- Cross wall in the welded base frame of an indoor robot. It keeps two upright side plates square to each other and to the floor plate.
- Datum: top of the floor plate, on the centre line.
- Side plates: inner faces 120 mm left and right, tops at 204 mm. A bolted top plate lies on them.
- Floor plate: 5 mm thick, with a slot 40.4 x 5 mm across the centre line. Nothing may stand out below the plate.
- One 4 mm speaker lead passes through the rear wall, 40 mm left of centre and 145 mm up.
- Load: 160 N sideways at the top edge, from a shove on the mast above. Assume one wall takes it all.
- Dry indoor air.
- 240 a year.

The wall only has to resist racking, so a flat plate will do: 3 mm S235, laser cut, with no folds. It measures 240 x 204 mm and fills the space between the side plates, so it also sets their distance while they are welded.

A tab 40 mm wide drops into the floor slot. It places the wall to 0.2 mm sideways and, as the slot is 2 mm wider than the sheet, to 1 mm fore and aft. It is 4.5 mm deep and ends 0.5 mm above the plate's underside.

A 150 x 125 mm opening with 30 mm corners lets the lead through and takes out 0.42 kg. It leaves 45 mm at each side. Each of those legs carries 80 N over half the opening's height, 5 N m, which is about 5 MPa. The large corner radii keep the frame stiff where the legs meet the top and bottom strips.

The model, in build123d:

```python
"""Bulkhead, drawn lying flat: x runs across the robot, y up from the top of the floor plate; z = 0 is the middle of the sheet."""

from build123d import *

FLOOR_Z = 90
FLOOR_T = 5
BED_Z = FLOOR_Z + FLOOR_T
FRAME_T = 3
FRAME_Y = 123
FRAME_Z = 299
TAB_L = 40


def window(at, w, h, r=0, mode=Mode.SUBTRACT):
    with Locations(at):
        RectangleRounded(w, h, r, mode=mode) if r else Rectangle(w, h, mode=mode)


high = FRAME_Z - BED_Z
with BuildPart() as bulkhead:
    with BuildSketch():
        window((0, high / 2), 2 * (FRAME_Y - FRAME_T), high, 3, Mode.ADD)
        window((0, 0), TAB_L, 2 * FLOOR_T - 1, mode=Mode.ADD)
        window((0, high / 2), 150, 125, 30)
    extrude(amount=FRAME_T / 2, both=True)

result = bulkhead.part
```
